- Holds a round ultrasonic sensor that looks forward out of a slot in a vehicle's front.
- Datum: top edge of the cross tube below the slot, at the vehicle's centreline; x to the left, z up. The plate goes on the tube's rear face, which reaches 50.8 down.
- Sensor: M16 thread, 20 mm collar, nut 20 across flats, 12 g. Its axis is at x = 24, z = 23, so that it sees over the tube.
- A 4 mm lead crosses the tube at x = -16, z = 10, and must stay free.
- A switch panel on the same face starts at x = -46. The deck is at z = 51.
- Loads are small: vibration, and a hand tightening the nut.
- Splashed with water and spray.
- One per vehicle, 60 a year.

The sensor sits off centre and a lead crosses beside it, so the plate is L-shaped. A low strip, 84 mm long, lies wholly below the tube's edge at the lead's side. From x = 6 outward a 36 mm wide tab rises to carry the sensor. The lead passes over the low strip, 20 mm from the tab.

Two rivets 64 mm apart, 15 mm below the edge, hold the strip. That wide base takes the twist when the nut is tightened. The strip ends 4 mm short of the switch panel, and the tab 13 mm below the deck.

The sensor's hole is 16.4 mm. The tab leaves 8 mm beside the collar and 5 mm above it.

With a 12 g sensor, 1.9 mm sheet is ample. 5052 needs no coating here, and a flat blank needs only the laser.

The part in build123d (millimetres):

```python
"""Sonar plate. Lies in the XY plane: y is the height over its rivets, +z is forward."""

from build123d import *

THIN = 1.9
SKIN_T = 1.52
TUBE = 50.8
RIVET_HOLE = 5.2
GROUND_CLEARANCE = 140
FLOOR_Z = GROUND_CLEARANCE + SKIN_T
LOWER_Z, LOW_CROSS_Z, HIGH_CROSS_Z, UPPER_Z = (FLOOR_Z + TUBE * (k + 0.5) for k in range(4))
SONAR_AT, SONAR_D, SONAR_RIVETS_X = (24, 317), 16, (-32, 32)


def holes(places, d, depth=None):
    with Locations(*places):
        Hole(d / 2, depth)


SONAR_RIVET_Z = HIGH_CROSS_Z + 10

u, v = SONAR_AT[0], SONAR_AT[1] - SONAR_RIVET_Z
with BuildPart() as plate:
    with BuildSketch() as outline:
        Polygon((-42, -10), (42, -10), (42, v + 15), (u - 18, v + 15), (u - 18, 12), (-42, 12), align=None)
        fillet(outline.vertices(), 3)
    extrude(amount=THIN)
    holes([(x, 0) for x in SONAR_RIVETS_X], RIVET_HOLE)
    holes([(u, v)], SONAR_D + 0.4)

result = plate.part
```
